- Lifts one corner of a 36 g quadcopter: 9 gf in hover. It turns clockwise seen from above.
- Drive: a plain 0.8 mm motor shaft standing 3.6 mm above the can, whose bush stands 0.3 mm proud. Rated torque is 0.45 mN·m, peak 0.75.
- Speed: about 29,000 rpm in hover, 39,000 at most.
- Room when stowed: the next propeller begins 20.1 mm from the shaft axis. Blades may be up to 8 mm wide in plan.
- It hits walls and furniture, and must push on and pull off by hand.
- Long sections under 0.7 mm don't fill in the maker's tools, except at tapering edges.
- 200,000 a year.

The stowed room sets the diameter, so I use all of it: 40 mm. Two blades lie flat in a slot where three would not. Polypropylene bends in a collision and springs back.

The pitch is 18 mm. At 29,000 rpm it advances 8.7 m/s, against about 5.4 m/s of air drawn through the disc in hover. Blades are widest, 6.4 mm, at 11 to 14 mm radius. They are 0.7 mm thick and taper to 0.15 mm edges.

At 39,000 rpm a blade of about 0.05 g pulls with roughly 10 N, or 5 MPa at its root.

The hub is 3.6 mm across and 4 mm high. Three flat lands, 0.7 mm across, grip the 0.8 mm shaft and yield into the corners between them. They need less exact moulding than a round press bore. A small cone at the mouth guides the shaft in.

The model, in FreeCAD:

```python
"""Propeller A. Its z counts from the underside of the hub, which sits 0.6 mm above the motor can; MOTOR_TOP and HUB_Z count from the underside of the quadcopter's shell."""

import math
import FreeCAD as App
import Part
from FreeCAD import Vector

MOTOR_TOP = 22.4
SHAFT_L = 3.6
HUB_Z, HUB_D, HUB_H, HUB_BORE, HUB_RELIEF, PROP_PITCH = 23, 3.6, 4, 0.7, 0.9, 18
BLADE_EDGE, BLADE_TAPER, CAMBER, ROOT_ANGLE = 0.15, (1.8, 0.7), 0.04, 38  # the section tapers over these widths to its trailing and leading edges
BLADE_ROOT_T, BLADE_T = 1, 0.7  # between the tapers it keeps the least wall that the mould fills
BLADE = [(1.1, 2.2, 2.1), (3, 2.8, 1.8), (5, 3.8, 1.7), (8, 5.5, 1.9), (11, 6.4, 2.2), (14, 6.4, 2.4), (17, 5.3, 2.5), (19, 3.3, 2.6), (20, 1.1, 2.6)]


def blade_line(row, hand, face=0, more=0.0):
    """Five points from trailing to leading edge at one radius: on the middle line, or on the upper (1) or lower (-1) face; more carries the line on past both edges."""
    radius, width, height = row
    slope = min(PROP_PITCH / (2 * math.pi * radius), math.tan(math.radians(ROOT_ANGLE)))
    core = BLADE_ROOT_T if radius < HUB_D / 2 else BLADE_T
    trail, lead = (min(taper, width / 3) for taper in BLADE_TAPER)
    spots = [(-width / 2 - more, BLADE_EDGE), (trail - width / 2, core), ((trail - lead) / 2, core), (width / 2 - lead, core), (width / 2 + more, BLADE_EDGE)]
    return [Vector(radius, hand * y, height + y * slope + face * t / 2 * math.hypot(1, slope) + CAMBER * width * (0.5 - (2 * y / width) ** 2)) for y, t in spots]


def tangent_arc(start, tangent, end):
    """An arc from start to end that leaves start along the unit vector tangent."""
    chord = end - start
    length = chord.Length
    chord = chord * (1 / length)
    middle = start + (tangent + chord) * (length / 2 / (1 + tangent.dot(chord)))
    return Part.Arc(start, middle, end).toShape()


def blade_face(line):
    """One face of a section: its cambered middle, and an arc from there to each edge."""
    middle = Part.Arc(*line[1:4]).toShape()
    trailing = tangent_arc(line[1], middle.tangentAt(middle.FirstParameter) * -1, line[0])
    leading = tangent_arc(line[3], middle.tangentAt(middle.LastParameter), line[4])
    return [trailing, middle, leading]


hand = -1

sections = []
for row in BLADE:
    top, bottom = (blade_line(row, hand, face) for face in (1, -1))
    sections.append(Part.Wire([*blade_face(top), Part.makeLine(top[4], bottom[4]), *blade_face(bottom)[::-1], Part.makeLine(bottom[0], top[0])]))

prop = Part.makeCylinder(HUB_D / 2, HUB_H)
prop = prop.makeFillet(0.7, [max(prop.Edges, key=lambda e: e.CenterOfMass.z)])
prop = prop.makeChamfer(0.8, 0.3, [min(prop.Edges, key=lambda e: e.CenterOfMass.z)])

blade = Part.makeLoft(sections, True, False, False, 8)
prop = prop.fuse([blade, blade.rotated(Vector(0, 0, 0), Vector(0, 0, 1), 180)])

# three lands grip the 0.8 mm shaft and yield into the corners between them
bore_depth = MOTOR_TOP + SHAFT_L - HUB_Z
corner = HUB_BORE / 2 / math.cos(math.pi / 3)
points = [Vector(corner * math.cos(2 * math.pi * i / 3), corner * math.sin(2 * math.pi * i / 3), 0) for i in range(3)]
lands = Part.Face(Part.makePolygon(points + points[:1])).extrude(Vector(0, 0, bore_depth))
bore = lands.common(Part.makeCylinder(HUB_RELIEF / 2, bore_depth))
prop = prop.cut(bore)
prop = prop.cut(Part.makeCone(HUB_RELIEF / 2 + 0.15, HUB_BORE / 2 - 0.05, 0.4))

result = prop
Part.show(result)
```
